This part closes the foot end of a CO2 ram that throws a combat robot's arm, and carries the ram's 54 kN thrust at 69 bar into a pivot on which the ram swings 49°. From the pivot axis, measured along the ram, a spherical bearing of 35 mm outside diameter with a 12 mm wide ring sits at 0, between frame ears 28 mm apart and with a cross tube's surface 24 mm behind the axis; two G1/2 hose elbows enter from opposite sides at 44 mm; the barrel, 100 mm bore and 110 mm outside, seats at 60 mm; and the piston rests at 75 mm. Four M10 tie rods on an 88 mm square pull the barrel on, and one part is needed a year.

Pivot, ports and barrel seat go into one block, so the thrust crosses no joint. It is milled from 7075-T6; the spigot and its groove are turned.

The pivot lug is 26 mm wide, 1 mm clear of each ear, and has a 22 mm radius, 2 mm clear of the tube behind it. That leaves only 4.5 mm round the bearing, but the ram pushes, so the load goes into the solid side: 54 kN / (35 × 12 mm) = 129 MPa under the ring.

The body is 112 mm square, to hold the tie rods' threads, and 32 mm thick. The G1/2 threads lie in its middle with 5.5 mm of metal on either side. Both ports open into a 40 mm throat that leads straight to the piston.

A 99.9 mm spigot, 12 mm long, centres the barrel and stops 3 mm short of the piston. Its 95 x 4 mm groove squeezes a 3 mm O-ring to 2.5 mm.

The part in CadQuery (millimetres):

```python
"""Rear cap."""

import cadquery as cq

SIDES = (-1, 1)  # left, right
G12 = (20.955, 1.814)
EAR_R = 22
BORE = 100
CAP = 112
CAP_CORNER = 12
TIE_ROD_SPACING = 88
CAP_BACK, CAP_FACE, SPIGOT_L = 28, 60, 12  # rear cap
PORT_AT, PORT_DRILL, THROAT_D = 44, 19, 40
O_RING_GROOVE = (95, 4)
EYE_W = 26
EYE_BORE = 35


def turned(*profile):
    """A round piece about Z from its half section of (diameter, z) corners."""
    return (
        cq.Workplane("XZ")
        .polyline([(d / 2, z) for d, z in profile])
        .close()
        .revolve(360, (0, 0, 0), (0, 1, 0))
    )


SPIGOT_D = BORE - 0.1

groove = CAP_FACE + (SPIGOT_L - O_RING_GROOVE[1]) / 2
cap = (
    cq.Workplane("XY", origin=(0, 0, CAP_BACK))
    .box(CAP, CAP, CAP_FACE - CAP_BACK, centered=(True, True, False))
    .edges("|Z")
    .fillet(CAP_CORNER)
    .faces(">Z")
    .workplane()
    .rarray(TIE_ROD_SPACING, TIE_ROD_SPACING, 2, 2)
    .hole(10)  # M10
)

# the foot's lug
lug = (
    cq.Workplane("XZ")
    .moveTo(-EAR_R, CAP_BACK)
    .lineTo(-EAR_R, 0)
    .threePointArc((0, -EAR_R), (EAR_R, 0))
    .lineTo(EAR_R, CAP_BACK)
    .close()
    .moveTo(0, 0)
    .circle(EYE_BORE / 2)
    .extrude(EYE_W / 2, both=True)
)

spigot = turned(
    (0, CAP_FACE),
    (SPIGOT_D, CAP_FACE),
    (SPIGOT_D, groove),
    (O_RING_GROOVE[0], groove),
    (O_RING_GROOVE[0], groove + O_RING_GROOVE[1]),
    (SPIGOT_D, groove + O_RING_GROOVE[1]),
    (SPIGOT_D, CAP_FACE + SPIGOT_L - 1),
    (SPIGOT_D - 2, CAP_FACE + SPIGOT_L),
    (0, CAP_FACE + SPIGOT_L),
)

throat = cq.Workplane("XY", origin=(0, 0, PORT_AT)).circle(THROAT_D / 2).extrude(CAP)
drill = (
    cq.Workplane("XZ", origin=(0, 0, PORT_AT))
    .circle(PORT_DRILL / 2)
    .extrude(CAP / 2, both=True)
)

cap = cap.union(lug).union(spigot).cut(throat).cut(drill)
for side in SIDES:
    port = (
        cq.Workplane("XZ", origin=(0, side * CAP / 2, PORT_AT))
        .circle(G12[0] / 2)
        .extrude(side * 14)
    )
    cap = cap.cut(port)  # G1/2

result = cap
```
